- Function: hinge of the two lifting arms that raise a balance's calibration weight. The shaft also ties the arms together, so that they swing as one.
- Datum: middle of the shaft's length.
- Bracket: two steel walls, from 14.5 to 16 mm on each side, with 5.00 mm holes in which the shaft turns.
- Washers: 1 mm thick, one between each wall and its arm.
- Arms: 3 mm thick, 4.00 mm holes, inner faces at ±17.2 mm. One of them goes on after the shaft is through the bracket; neither may slip or turn on it.
- Movement: about 3 degrees each way in a calibration.
- Load: 18 N across the shaft. Any play here shows 2.4 times larger at the weight.
- Dry indoor air; 4,000 a year.

The second arm can only go on after the shaft has passed through the bracket, so the ends are stepped down for a press fit. Each end is 4.03 mm across in a 4.00 mm hole and 3 mm long, the arm's thickness, with a small lead chamfer. The arms are pressed up to the shoulders at ±17.2 mm, which sets their spacing without a gauge. With the washers in place, 0.4 mm of end float is left in all.

The body is 4.96 mm across in the 5.00 mm holes. It turns freely, and the 0.04 mm of play becomes only about 0.1 mm at the weight.

The load of 18 N is small and the swing short, so plain steel on steel will do without bushes. Stainless 303 needs no plating, which would upset these fits, and it cuts cleanly on the lathe.

The model, in build123d:

```python
"""Pivot shaft."""

from build123d import *

PIVOT_D = 5
PIVOT_PLAY = 0.04
SPIGOT_D = 4
SPIGOT_PRESS = 0.03
ARM_X = 17.2
ARM_T = 3


def turned(*profile):
    """A piece revolved about z from (radius, z) corners."""
    with BuildPart(mode=Mode.PRIVATE) as piece:
        with BuildSketch(Plane.XZ):
            Polygon(*profile, align=None)
        revolve(axis=Axis.Z)
    return piece.part


def shaft_corners(*body):
    """The (diameter, z) corners of a shaft between the arms, which are pressed on its ends up to the shoulders."""
    d, end = SPIGOT_D + SPIGOT_PRESS, ARM_X + ARM_T
    spigot = [(d, ARM_X), (d, end - 0.4), (d - 0.4, end)]
    return [*[(d, -z) for d, z in spigot[::-1]], *body, *spigot]


PIVOT_CORNERS = shaft_corners((PIVOT_D - PIVOT_PLAY, -ARM_X), (PIVOT_D - PIVOT_PLAY, ARM_X))
corners = PIVOT_CORNERS

result = turned((0, corners[0][1]), *[(d / 2, z) for d, z in corners], (0, corners[-1][1]))
```
